Three cameras on an inspection machine need light-tight housings that also keep splashes off. The camera and its mirror are mounted on an upright plate; this part encloses the other three sides. Distances are outward from the plate's inner face, sideways from its middle and up from the deck.

- The plate is 95 mm wide, 12 mm thick and 478 mm high. A 2 mm lid closes the top at 478. It is welded to this part, and two M4 screws through it into the plate's top hold both down.
- The camera is 29 mm square and centred 51.5 mm out.
- The mirror and its bracket reach 90 mm out; they are 40 mm wide.
- A cable gland stands on the deck 70 mm out and 28 mm aside. It measures 37 mm over its corners.
- The housing must lift off upward without disturbing camera or mirror.
- No load except handling; wiped with detergent.
- 60 pieces a year.

Three sides and a straight lift call for a plain channel. It is laser-cut from 2 mm 304 stainless and folded twice, with no tool of its own, which suits 60 a year.

Outside it is 100 mm wide and 95 mm deep. The 96 mm inside leaves 0.5 mm on each side of the plate: enough to slide, little enough to keep light out. The 93 mm of inner depth clears the mirror's bracket by 3 mm. The gland's corner reaches 46.5 mm aside at most, where the wall stands at 48.

Sides 95 mm deep on a base of 100 mean that the first side comes up against an ordinary punch during the second fold, so a gooseneck punch is used. The bends have a 2 mm inner radius. The height is 478 mm, level with the plate, so that the lid lies flat on both.

The model, in FreeCAD:

```python
"""Tower cover."""

import FreeCAD as App
import Part
from FreeCAD import Vector

SKIN = 2
BEND_R = 2
DECK_Z = 790
TOWER_W = 100
TOWER_DEPTH = 95
TOWER_TOP = 1270


def rounded_block(x0, x1, half_width, z0, z1, radius):
    """A block with its two upright edges at x1 rounded."""
    block = Part.makeBox(x1 - x0, 2 * half_width, z1 - z0, Vector(x0, -half_width, z0))
    corners = [
        e for e in block.Edges
        if abs(e.CenterOfMass.x - x1) < 1e-3 and abs(e.CenterOfMass.z - (z0 + z1) / 2) < 1e-3
    ]
    return block.makeFillet(radius, corners)


half = TOWER_W / 2
height = TOWER_TOP - SKIN - DECK_Z

outside = rounded_block(0, TOWER_DEPTH, half, 0, height, BEND_R + SKIN)
# The inside runs past the open back and both ends
inside = rounded_block(-1, TOWER_DEPTH - SKIN, half - SKIN, -1, height + 1, BEND_R)

result = outside.cut(inside)
Part.show(result)
```
